On a car body fixture, six posts each carry a removable head with a sliding side bar. This part joins head to post; 180 a year. Datum: post axis, at the underside of the head; x along the bar.

- Post: 40 × 40 × 4 mm steel tube, its end square, below.
- Head: 60 × 60 mm body with ears to x = ±50. Four 9 mm holes at (±40, ±18) go through ears 12 mm thick. Screws are M8 × 20, from above.
- The bar's axis is 60 mm up. On two posts a handle hangs from it, down to z = −13. When the bar is pushed in, the handle must stop before it strikes the ears.
- Loads: 750 N sideways at z = 112, in any direction, or 4.9 kN straight down.
- Indoors, painted with the post.

A flat S235 plate, 110 × 70 × 10 mm, is laser-cut and welded to the tube. M8 × 20 screws leave 8 mm below the ears, so 10 mm of plate takes all of it, and no screw sticks out below. The four holes are tapped in the plate itself; no nuts are needed beside the tube.

In length it stands 5 mm past the ears at each end. The hanging handle thus meets the plate's edge at x = 55 and never touches the ears.

The hardest push is across the bar: 750 N × 112 mm = 84 N m. The head tips about its edge, 48 mm from the far pair of screws, which pull with 1.75 kN together, little for M8. The 4.9 kN goes from the head's body almost straight into the tube.

CAD program (OpenSCAD, mm):

```openscad
// Post flange. z = 0 is its underside, on the tube's end; the brief's datum, the underside of the head, is at z = 10 here.

$fn = 96;

SIDES = [-1, 1];  // left, right; or rear, front
FLANGE = [110, 70, 10];
HEAD_BOLTS = [for (sx = SIDES, sy = SIDES) [sx * 40, sy * 18]];
eps = 0.01;


// Through holes in a plate of thickness t that stands on z = 0.
module holes(points, d, t) {
    for (p = points)
        translate([p[0], p[1], -eps])
            cylinder(d = d, h = t + 2 * eps);
}


module rounded(w, h, r) {
    offset(r = r)
        square([w - 2 * r, h - 2 * r], center = true);
}


module plate(w, h, t, r = 3) {
    linear_extrude(height = t)
        rounded(w, h, r);
}


difference() {
    plate(FLANGE[0], FLANGE[1], FLANGE[2], 5);
    holes(HEAD_BOLTS, 8, FLANGE[2]);
}
```
